- Lines the hollow forearm joint of a welding robot, so that cables never touch the fast shaft around them.
- Datum: rear face of the forearm drum's web; z forward.
- Drum: web 12 mm thick with a Ø54 bore, chamfered 0.5 mm at its rear. The sleeve turns with it, 150° each way.
- Reducer's input shaft: Ø58 bore from z −172 to −14, at up to 3,750 rpm.
- Rear cover: Ø57 hole, from z −185.8 to −181.8. A felt ring, 53 mm bore and 5 mm wide, is stretched on the sleeve just inside the cover; it turns with the sleeve and rubs on the cover.
- Passes a Ø20 torch cable and two Ø8 leads, which shift and twist. Ahead of the web the leads spread to holes 28 mm off the axis, at z 52.
- No load but the cables' rubbing. 300 a year.

Between the cables and a shaft that spins at 3,750 rpm there is room for one thin tube. At Ø55 it keeps 1.5 mm clear of the shaft all round. A 50 mm bore leaves a 2.5 mm wall, and 15 mm beside a centred torch cable for the 8 mm leads.

The tube is held at one end only. Its front 12 mm are turned to 54.05 mm and pressed into the drum's web, and a collar, Ø57 and 2 mm long, stops it at the web's rear face. A plain step up to Ø55 would find no flat there, for the chamfer on the web's bore also opens to Ø55; the collar bears on a ring 1 mm wide. It lies in the Ø58 bore of the reducer's output disc, which turns with the drum, and 12 mm ahead of the fast shaft. No screw heads stand in the cables' way.

It is 197 mm long overall and ends 0.8 mm inside the cover's outer face, so the felt ring sits on its full diameter. The rear mouth has a 1.5 mm chamfer where cables enter. The front mouth has a 1 mm chamfer, smoothed by hand, for the leads spread outward past it and a sharp edge could cut them.

6061-T6 is light on the long overhang. It is turned from tube and anodised, which gives the cables a hard surface.

The part in build123d (millimetres):

```python
"""J4 sleeve."""

import math
from collections import namedtuple
from build123d import *

ON = (Align.CENTER, Align.CENTER, Align.MIN)
Thread = namedtuple("Thread", "pitch clear head key")
METRIC = {3: Thread(0.5, 3.4, 5.5, 2.5), 4: Thread(0.7, 4.5, 7, 3), 5: Thread(0.8, 5.5, 8.5, 4), 6: Thread(1, 6.6, 10, 5),
          8: Thread(1.25, 9, 13, 6), 10: Thread(1.5, 11, 16, 8)}
STOCK = 3  # on the machined faces of castings
PRESS = 0.05
LEAD = 0.5  # lead-in chamfer
DRILL_POINT = 140
REAM_STOCK = 0.15
Facing = namedtuple("Facing", "title place length width over", defaults=(STOCK + 1,))  # a face milled flat
Seat = namedtuple("Seat", "title place d depth cored over", defaults=(0, STOCK + 1))  # a round seat or spot face
Spigot = namedtuple("Spigot", "title place d depth outer")  # a round register left standing
Window = namedtuple("Window", "title place length width radius depth band", defaults=(0,))  # band: metal stands only so far in from its edge
Drilled = namedtuple("Drilled", "title places d depth countersink", defaults=(0,))  # countersink: its diameter, at 90 degrees
Tapped = namedtuple("Tapped", "title places m depth countersink", defaults=(0,))
Reamed = namedtuple("Reamed", "title places d depth")


def section(*corners):
    """Half the section of a round piece, from corners (diameter, z) or (diameter, z, chamfer)."""
    with BuildSketch(Plane.XZ) as half:
        Polygon(*chamfered([(c[0] / 2, *c[1:]) for c in corners]), align=None)
    return half.sketch


def chamfered(corners):
    points = []
    for k, corner in enumerate(corners):
        if len(corner) == 2:
            points.append(corner)
            continue
        for other in (corners[k - 1], corners[(k + 1) % len(corners)]):
            share = corner[2] / math.dist(corner[:2], other[:2])
            points.append((corner[0] + (other[0] - corner[0]) * share, corner[1] + (other[1] - corner[1]) * share))
    return points


def removed_by(feature):
    """The metal that one machined feature takes away."""
    with BuildPart(mode=Mode.PRIVATE) as metal:
        match feature:
            case Facing(_, _, length, width, over):
                Box(length, width, over, align=ON)
            case Window(_, _, length, width, radius, depth):
                with BuildSketch(Plane.XY.offset(1)):
                    RectangleRounded(length, width, radius)
                extrude(amount=-depth - 1)
            case Seat(_, _, d, depth, _, over):
                mouth = [(d + 2 * LEAD, over), (d + 2 * LEAD, 0), (d, -LEAD)] if depth > 1 and d > 20 else [(d, over)]
                revolve(section((0, -depth), (0, over), *mouth, (d, -depth)), Axis.Z)
            case Spigot(_, _, d, depth, outer):
                revolve(section((d, -depth), (outer, -depth), (outer, STOCK + 1), (d - 2 * LEAD, STOCK + 1), (d - 2 * LEAD, 0), (d, -LEAD)), Axis.Z)
            case Drilled(_, _, d, depth):
                revolve(section((0, 0), (d, 0), (d, -depth), (0, -depth - point_of(d))), Axis.Z)
            case Tapped(_, _, m, depth):
                core, deep = drilled_for(feature)
                revolve(section((0, 0), (m, 0), (m, -depth), (core, -depth), (core, -deep), (0, -deep - point_of(core))), Axis.Z)
            case Reamed(_, _, d, depth):
                core, deep = drilled_for(feature)
                revolve(section((0, 0), (d, 0), (d, -depth), (core, -depth), (core, -deep), (0, -deep - point_of(core))), Axis.Z)
        if isinstance(feature, (Drilled, Tapped)) and (mouth_d := feature.countersink):
            revolve(section((0, 0), (mouth_d, 0), (0, -mouth_d / 2)), Axis.Z)
    places = feature.places if isinstance(feature, (Drilled, Tapped, Reamed)) else [feature.place]
    return [metal.part.moved(p) for p in places]


def point_of(d):
    return d / 2 / math.tan(math.radians(DRILL_POINT / 2))


def tap_drill(m):
    return round(m - METRIC[m].pitch + 0.01, 1)


def drilled_for(hole):
    """The diameter and depth to which a hole is drilled."""
    if isinstance(hole, Tapped):
        return tap_drill(hole.m), hole.depth + 2 * METRIC[hole.m].pitch
    if isinstance(hole, Reamed):
        return round(hole.d - REAM_STOCK + 0.01, 1) if hole.d < 13 else hole.d - 0.5, hole.depth + 1
    return hole.d, hole.depth


def machine(features):
    """Cuts the features from the part being built."""
    if features:
        add([metal for feature in features for metal in removed_by(feature)], mode=Mode.SUBTRACT)


Reducer = namedtuple("Reducer", "od flange circle count m body back nose out_d out_z out_circle out_count out_m shaft bore tail ratio rated peak grams")
J4_GEAR = Reducer(150, 11, 137, 12, 5, 122, 58, 26, 104, 30, 84, 8, 6, 65, 58, 142, 50, 76, 216, 4500)
BARREL_REAR = 30
J4_SEAT = 152
REAR_COVER_DEEP = 33
DRUM_WEB = 12
SLEEVE_D, SLEEVE_SEAT, SLEEVE_BORE = 55, 54, 50  # passes the torch cable and the leads of J5 and J6
SLEEVE_COLLAR, COLLAR_LONG = 57, 2  # stops the sleeve on the web's face, outside the chamfer of its bore
MOUTH = 1  # chamfer where the leads spread outward; its edges are smoothed by hand
Round = namedtuple("Round", "outside inside")
J4_OUT_X = J4_SEAT + J4_GEAR.out_z
SLEEVE_LONG = J4_OUT_X + DRUM_WEB - (BARREL_REAR - REAR_COVER_DEEP)
J4_SLEEVE = Round([(SLEEVE_D, DRUM_WEB - SLEEVE_LONG), (SLEEVE_D, -COLLAR_LONG), (SLEEVE_COLLAR, -COLLAR_LONG), (SLEEVE_COLLAR, 0),
                   (SLEEVE_SEAT + PRESS, 0), (SLEEVE_SEAT + PRESS, DRUM_WEB, LEAD)],
                  [(SLEEVE_BORE, DRUM_WEB - SLEEVE_LONG, 1.5), (SLEEVE_BORE, DRUM_WEB, MOUTH)])


def revolved(piece):
    revolve(section(*piece.outside, *piece.inside[::-1]), Axis.Z)


piece = J4_SLEEVE
features = ()

with BuildPart() as part:
    revolved(piece)
    machine(features)

result = part.part
```
